Between two stages of a planetary gearbox, the planets of one stage run against the back of the carrier before it. This piece separates them. Each gearbox has two, so 6,000 are needed a year.

- Carrier: 26.6 mm across, flat, with three open pin holes reaching out to 11.1 mm radius.
- A sun gear, 8.22 mm over its teeth, stands out of the carrier's middle and turns with it.
- Planets: 8.7 mm orbit radius, steel, orbiting at up to 1,300 rpm relative to the carrier, with only light end thrust.
- Ring gear: 27 mm bore, standing still; no contact allowed.
- The gap from carrier to planets is 0.55 mm in all, of which 0.2 to 0.3 mm must stay free.
- Greased for life.

The planets would otherwise run over the edges of the pin holes, so the answer is a plain, hard, flat ring. It is laser cut from spring steel strip and tumbled to take off the burr.

Strip 0.3 mm thick leaves 0.25 mm of the gap free. The 8.4 mm hole sits on the sun's tooth tips with 0.09 mm all round: loose enough for a laser-cut edge, close enough to keep the ring centred. At 26 mm across it covers the pin holes fully, and even pushed to one side, on a carrier that touches the ring gear, it stays 0.2 mm from the teeth.

It is not fixed to anything. It may turn with the carrier or lag behind with the planets, which spreads the wear over both faces.

The model, in OpenSCAD:

```openscad
// Stage washer.

$fn = 96;

stage_washer_d = 26;  // between a carrier and the next planets
stage_washer_hole_d = 8.4;
stage_washer_t = 0.3;

linear_extrude(stage_washer_t)
    difference() {
        circle(d = stage_washer_d);
        circle(d = stage_washer_hole_d);
    }
```
